Picture a two-part container for a space rover. One part is fixed; the other is a cover that hooks onto this edge piece, swings open and flies away.

Datum: the fixed part's wall, outer face (x outward), and its opening plane (y back from it).

- The wall is 188 mm tall, with a radius of 89.5 mm. This piece stiffens its straight edge.
- M2 screws go in along x, at y = 2.5, 2.5 mm from each end.
- The hook carries a 2 mm pin, parallel to the edge, at x = 8, y = 1, at mid height. Shut, it pulls toward the cover with 300 N. Once the cover has swung open, the pin must leave outward.
- The hook's fork has a 10.4 mm gap. Above and below that gap, stay within x = 5.5.
- The cover's own edge stops 3 mm in front of the opening plane.
- Two a year.

The pin must be held against a pull toward the opening, yet be free to go outward. A slot open on the outside does both, with a lip in front of the pin.

The piece is a bar of 5 × 8 mm, 188 mm long, milled from 6061-T6. Bonded to the wall over its 8 mm depth, it passes on 300 N at 0.2 MPa of shear. This is an average along the bar, higher beside the catch, and small for a paste epoxy. The pin pulls 8 mm outside the bond, so it also twists the bar, by 300 × 8 = 2400 N·mm. The wall is 0.5 mm sheet and would yield if it took this: 6 × 2400 / (188 × 0.5²) = 306 MPa. The bar is far stiffer, and carries half the twist to each end, at 1200 / (0.23 × 8 × 5²) = 26 MPa. There the epoxy may peel at the back edge, so the screw, which clamps the bar to the container's floor or roof, must hold alone. It sits 2.5 mm behind the front edge and takes 1200 / 2.5 = 480 N. An M2 screw of A2-70 stainless steel yields at about 930 N. The screws have 2.2 mm holes.

At mid height a catch, 10 mm tall, stands out to x = 9.5 and fits the fork with 0.2 mm a side. Its slot is 2.1 mm wide, with a 0.3 mm lead-in at each side of the mouth, and ends 0.2 mm behind the pin. The lip is 2 mm thick. The pin loads it 1.2 mm from the slot's end, so it sees 300 × 1.2 / 6.7 = 54 MPa. It stands about 2 mm in front of the opening plane, which leaves almost 1 mm to the cover's edge.

The part in CadQuery (millimetres):

```python
"""Black jamb. Its catch takes the hook's pin behind a lip that stands before the rim.

The origin is the middle of the bar: the wall's outer face is at x = -2.5, the opening plane at y = -4, and mid height at z = 0.
"""

import cadquery as cq

TRAY_T = 5
TRAY_EDGE = 5
JAMB_W, JAMB_D = 5, 8  # across the rim, back from it
INNER_H = 178
WALL_H = INNER_H + 2 * TRAY_T
HINGE_OUT = 3
HINGE_BACK = 1
HINGE_PIN = 2
HINGE_PLAY = 0.2
CATCH_H, CATCH_OUT, CATCH_SLOT, CATCH_LIP, CATCH_LEAD = 10, 4.5, 2.1, 2, 0.3
CATCH_Y, CATCH_HALF = HINGE_BACK - JAMB_D / 2, CATCH_SLOT / 2 + CATCH_LIP
CLEAR = {1.6: 1.8, 2: 2.2, 2.5: 2.7, 3: 3.2}


def make_jamb():
    """A paste epoxy fills the wedge, up to 0.36 wide, between its flat face and the wall.

    +x is its outer face. Only the black kind is built here; the others stiffen the container's other edges.
    """
    return (
        cq.Workplane("XY")
        .box(JAMB_W, JAMB_D, WALL_H)
        .faces(">X")
        .workplane(origin=(0, 0, 0))
        .pushPoints([(TRAY_EDGE / 2 - JAMB_D / 2, s * (WALL_H - TRAY_T) / 2) for s in (-1, 1)])
        .hole(CLEAR[2])
    )


face, mouth, half = JAMB_W / 2, JAMB_W / 2 + CATCH_OUT, CATCH_SLOT / 2
seat = face + HINGE_OUT - HINGE_PIN / 2 - HINGE_PLAY
catch = (
    cq.Workplane("XY")
    .polyline([
        (-face, CATCH_Y - CATCH_HALF),
        (mouth, CATCH_Y - CATCH_HALF),
        (mouth, CATCH_Y - half - CATCH_LEAD),
        (mouth - CATCH_LEAD, CATCH_Y - half),
        (seat, CATCH_Y - half),
        (seat, CATCH_Y + half),
        (mouth - CATCH_LEAD, CATCH_Y + half),
        (mouth, CATCH_Y + half + CATCH_LEAD),
        (mouth, CATCH_Y + CATCH_HALF),
        (-face, CATCH_Y + CATCH_HALF),
    ])
    .close()
    .extrude(CATCH_H / 2, both=True)
)

result = make_jamb().union(catch)
```
